- In a robot's wrist joint, winds up a flat cable band, 2 thick and 16 wide, while the joint turns 240 degrees.
- 400 needed yearly.
- Datum: the end face of the hollow journal that carries the drum, and its axis.
- Journal: bore 29, collar 54 across and 2 high below the datum. M3 threads at radius 17.5, at 90 and 270 degrees; an earth screw at 30 degrees must stay reachable. Sunk screw heads on a 42 circle lie in the face.
- Fixed cup round the drum: bore 74.6, its lid 19.3 above the datum, with a hole of 41.6 in the middle through which the screws are reached. Fixed floor 2 below the datum.
- The moving band may bend to an inside radius of 22, its held end to 7. It enters at 180 degrees and leaves through the journal's bore.
- Only the band's light pull acts. Dry, with a film of grease.

The band's smallest moving bend sets the hub at 44 across. Its held end needs a curved slot inside a thin wall, which would be awkward to mill and too costly to mould for 400 a year. Sintered PA12 makes it in one piece, and tumbling smooths the faces that the band slides on.

The slot is drawn 1.8 wide for a 2 mm band, to grip it without a clamp. Sintering holds the slot only to about 0.3 either way, so it may come out at 2.1 and let the band slip. Try the band in each drum: ease a slot that pinches it, and where it slides, wrap its held end in tape until it grips. It curves at a mean radius of 8, and its sharp lip is rounded by 0.6. The hub wall is 1.2, thickened only round the slot. A flange 73.6 across carries the band over the journal's screws and runs 0.5 inside the cup. It drops 1.2 over the 54 collar, which centres the drum, and clears the floor by 0.8. The hub stands 18.8 high, 0.5 under the lid. Two ears, 3 thick, take the M3 screws and leave the earth point open.

CAD program (build123d, mm):

```python
"""J5 cable drum. Centred on the collar of the trunnion, which is the hollow journal. Its flange carries the band over the journal's screws and bearing, and its slot grips the turning end."""

import math
from collections import namedtuple
from build123d import *

LEAD_IN = 0.5
PITCH = {2: 0.4, 3: 0.5, 4: 0.7, 5: 0.8, 6: 1, 32: 1.5}
CLEARANCE = {2: 2.4, 3: 3.4, 4: 4.5, 5: 5.5, 6: 6.6}
COUNTERBORE = {3: 6.2, 4: 8, 5: 10, 6: 11}
WRIST = (72, 66)
CABLE_FLOOR = -45
TRUNNION_BORE = 29
TRUNNION_CIRCLE = (6, 42, 3)
TRUNNION_COLLAR = (54, 2)
BAND = 2
BAND_SLOT = 1.8
BAND_BEND = 8
BAND_WOUND = 855
CUP_D = 77
CUP_HEIGHT = 22.5
CUP_MOUTH = -45
DRUM_D = 44
GUIDE_WALL = 1.2
GUIDE_GAP = 0.5
GUIDE_EAR = 3
DRUM_CIRCLE, DRUM_SCREWS, TRUNNION_EARTH = 35, (90, 270), 30  # the screws and the earth stud inside the drum; the last two in degrees


def polar(r, angle):
    return r * math.cos(math.radians(angle)), r * math.sin(math.radians(angle))


def ring(circle, half=False):
    """The places on a screw circle, the first on +x or half a pitch past it."""
    count, d = circle[:2]
    return [polar(d / 2, 360 * (k + half / 2) / count) for k in range(count)]


def facing(way, at=0, centre=(0, 0, 0)):
    """The plane that looks along way, at that coordinate."""
    origin, axis = list(centre), "XYZ".index(way[1])
    origin[axis] = at
    normal = [int(way[0] + "1") * (k == axis) for k in range(3)]
    return Plane(origin, (0, normal[0], 0) if axis == 0 else (1, 0, 0), normal)


def corners(points):
    """A closed path as (point, middle of the arc that leads to it or None). A third number rounds a corner, or chamfers it if negative."""
    path = []
    for before, here, after in zip(points[-1:] + points[:-1], points, points[1:] + points[:1]):
        p, size = Vector(here[:2]), here[2] if len(here) > 2 else 0
        a, b = ((Vector(q[:2]) - p).normalized() for q in (before, after))
        half = math.radians(a.get_angle(b)) / 2
        if size > 0:
            path += [(p + a * size / math.tan(half), None), (p + b * size / math.tan(half), p + (a + b).normalized() * (size / math.sin(half) - size))]
        else:
            path += [(p - a * size, None), (p - b * size, None)] if size else [(p, None)]
    return path


def outline(points):
    path = corners(list(points))
    edges = [Edge.make_three_point_arc(a, via, b) if via else Edge.make_line(a, b) for (a, _), (b, via) in zip(path[-1:] + path[:-1], path) if (a - b).length > 1e-6]
    face = Face(Wire(edges))
    return face if face.normal_at().Z > 0 else -face


def disc(d, centre=(0, 0)):
    return Face(Wire.make_circle(d / 2)).moved(Location(centre))


def hull(r1, r2, a, b):
    """Two circles, about a and b, and their common tangents."""
    a, b = Vector(a), Vector(b)
    way = math.degrees(math.atan2((b - a).Y, (b - a).X))
    side = math.degrees(math.acos((r1 - r2) / (b - a).length))
    p = [a + polar(r1, way + t) for t in (side, 180, -side)] + [b + polar(r2, way + t) for t in (-side, 0, side)]
    return Face(Wire([Edge.make_three_point_arc(*p[:3]), Edge.make_line(p[2], p[3]), Edge.make_three_point_arc(*p[3:]), Edge.make_line(p[5], p[0])]))


def prism(face, start, end, at=Plane.XY, mode=Mode.ADD):
    return extrude(at.offset(start) * face, end - start, dir=at.z_dir, mode=mode)


def turn(profile, at=Plane.XY, mode=Mode.ADD):
    """Revolves a profile of (radius, height) about the plane's normal."""
    return revolve(at.location * Rot(90, 0, 0) * outline(profile), Axis(at.origin, at.z_dir), mode=mode)


Holes = namedtuple("Holes", "face spots d depth thread tap sink ream", defaults=(0, 0, None, False))


def tapped(face, spots, m, length, through=False):
    return Holes(face, spots, round(m - PITCH[m], 1), length + (not through) * 3 * PITCH[m], m, length)


def cleared(face, spots, m, depth, sunk=0):
    return Holes(face, spots, CLEARANCE[m], depth, sink=(COUNTERBORE[m], sunk) if sunk else None)


def drill(*patterns):
    for holes in patterns:
        for d, depth in ((holes.d, holes.depth), (holes.thread, holes.tap), holes.sink or (0, 0)):
            if d:
                with Locations(*[holes.face.location * Location(p) for p in holes.spots]):
                    Cylinder(d / 2, depth, align=(Align.CENTER, Align.CENTER, Align.MAX), mode=Mode.SUBTRACT)


def sector(inside, outside, start, end):
    """A piece of a ring, by its radii and angles."""
    arcs = [[polar(r, a) for a in (start, (start + end) / 2, end)] for r in (outside, inside)]
    return Face(Wire([Edge.make_three_point_arc(*arcs[0]), Edge.make_line(arcs[0][2], arcs[1][2]), Edge.make_three_point_arc(*arcs[1][::-1]), Edge.make_line(arcs[1][0], arcs[0][0])]))


WRIST_SIDE = WRIST[1] / 2
TRUNNION_LENGTH = -CABLE_FLOOR - WRIST_SIDE
TRUNNION_TOP = facing("+Z", TRUNNION_LENGTH + TRUNNION_COLLAR[1])
TRUNNION_HOLES = {"screw": cleared(TRUNNION_TOP, ring(TRUNNION_CIRCLE), 3, TRUNNION_LENGTH + TRUNNION_COLLAR[1], 3.3),
                  "drum": tapped(TRUNNION_TOP, [polar(DRUM_CIRCLE / 2, angle) for angle in DRUM_SCREWS], 3, 6),
                  "earth": tapped(TRUNNION_TOP, [polar(DRUM_CIRCLE / 2, TRUNNION_EARTH)], 3, 6)}
CUP_BORE, DRUM_BORE, DRUM_MOUTH = CUP_D - 2 * GUIDE_WALL, DRUM_D - 2 * GUIDE_WALL, CUP_MOUTH - BAND_WOUND
DRUM_BEND = Vector(polar((DRUM_D + BAND) / 2 - BAND_BEND, DRUM_MOUTH))


def band_slot(centre, start, end):
    return sector(BAND_BEND - BAND_SLOT / 2, BAND_BEND + BAND_SLOT / 2, start, end).moved(Location(centre))


def slot_lips(sketch, centre, d):
    """Where the far side of a slot runs out into the round wall that the band lies on."""
    return [v for v in sketch.vertices() if abs(Vector(v).length - d / 2) < 0.01 and abs((Vector(v) - centre).length - BAND_BEND - BAND_SLOT / 2) < 0.01]


rim, collar = CUP_BORE / 2 - GUIDE_GAP, TRUNNION_COLLAR[0] / 2 + 0.15
with BuildPart() as drum:
    with BuildSketch() as hub:
        Circle(DRUM_D / 2)
        Circle(DRUM_BORE / 2, mode=Mode.SUBTRACT)
        add(sector(TRUNNION_BORE / 2 + 1, DRUM_D / 2 - 0.5, DRUM_MOUTH - 45, DRUM_MOUTH + 10))
        add(band_slot(DRUM_BEND, DRUM_MOUTH - 130, DRUM_MOUTH), mode=Mode.SUBTRACT)
        fillet(slot_lips(hub, DRUM_BEND, DRUM_D), 0.6)
    extrude(amount=CUP_HEIGHT - GUIDE_WALL - GUIDE_GAP - TRUNNION_COLLAR[1])
    turn([(DRUM_BORE / 2, 0), (collar, 0), (collar, -GUIDE_WALL, -LEAD_IN), (rim, -GUIDE_WALL), (rim, GUIDE_WALL, 0.5), (DRUM_BORE / 2, GUIDE_WALL)])
    for angle in DRUM_SCREWS:
        prism(hull(3, 5, polar(DRUM_CIRCLE / 2, angle), polar(DRUM_D / 2, angle)) & disc(DRUM_D - 1), 0, GUIDE_EAR)
    drill(cleared(facing("+Z", GUIDE_EAR), TRUNNION_HOLES["drum"].spots, 3, GUIDE_EAR))

result = drum.part
```
